- Keeps the wires of a robot joint off the metal tube that they run through.
- The metal tube is 156 mm long, with a 14 mm bore and 16.97 mm outside diameter at its ends. Its mouths have a 0.4 mm inner chamfer.
- With the liner in place, the tube is pushed through a 17 mm bore, and a bearing of 17 mm bore goes over its other end.
- Eight wires lie inside, a bundle about 5 mm thick. They twist by up to a full turn each way, and rub on the wall and over both mouths.
- The liner must stay put without glue.
- Dry, inside a closed joint. 2,000 a year.

Wires that twist for years need a slippery wall and no edge. PTFE gives the first; glue hardly holds on it, so the shape must keep the liner in.

I cut thin tube, 14 mm outside with a 0.5 mm wall, slide it in and flare both ends hot over the mouths of the metal tube. The two flares grip its 156 mm length, and the finished liner is 157 mm long. The 13 mm bore leaves the 5 mm bundle free to twist.

Each flare bends round the mouth with a 0.6 mm inner radius, so the wires see a radius of 1.1 mm instead of a corner. The flares end at 16.6 mm diameter, inside the tube's own 16.97 mm, so they pass the 17 mm bores with it.

The model, in CadQuery:

```python
"""Large liner. Thin PTFE tube, flared hot over both mouths of the wire tube, so that the wires touch no metal and no edge."""

import cadquery as cq

CARRIER = 5
TUBE_BOSS = 6
LINER, LINER_BEND = 0.5, 0.6  # wall of the wire tube's liner, and the inner radius of its flares

band, out = 10, 92
flange, rigid_width, roller_width, brim, plate = 16, 14, 23, 4, 5
stack, end_turn, coil_lap, lower_post = 30, 6, 0, 29
tube, tube_bore = 8.5, 7

floor = -band / 2 - 1
z_face = -out + floor
z_rigid = z_face + flange
z_roller = z_rigid + rigid_width
z_brim = z_roller + roller_width
z_plate = z_brim + brim
z_shoulder = z_plate + plate
z_stator = z_shoulder + 2
z_stack = z_stator + end_turn
z_stack_end = z_stack + stack
z_coil_end = z_stack_end + end_turn
z_hub = z_coil_end - coil_lap  # the rear coils may reach over the rear bearing's boss
z_web = z_hub + 5
z_brake = z_web + 5
z_carrier = z_brake + lower_post

start, end = z_face - TUBE_BOSS, z_carrier + CARRIER
outer, rim = tube_bore, tube - 0.2
inner = outer - LINER
bend = outer + LINER_BEND  # where the flares turn flat

result = (
    cq.Workplane("XZ")
    .moveTo(rim, start - LINER)
    .lineTo(rim, start)
    .lineTo(bend, start)
    .tangentArcPoint((outer, start + LINER_BEND), relative=False)
    .lineTo(outer, end - LINER_BEND)
    .tangentArcPoint((bend, end), relative=False)
    .lineTo(rim, end)
    .lineTo(rim, end + LINER)
    .lineTo(bend, end + LINER)
    .tangentArcPoint((inner, end - LINER_BEND), relative=False)
    .lineTo(inner, start + LINER_BEND)
    .tangentArcPoint((bend, start - LINER), relative=False)
    .close()
    .revolve(360, (0, 0, 0), (0, 1, 0))
)
```
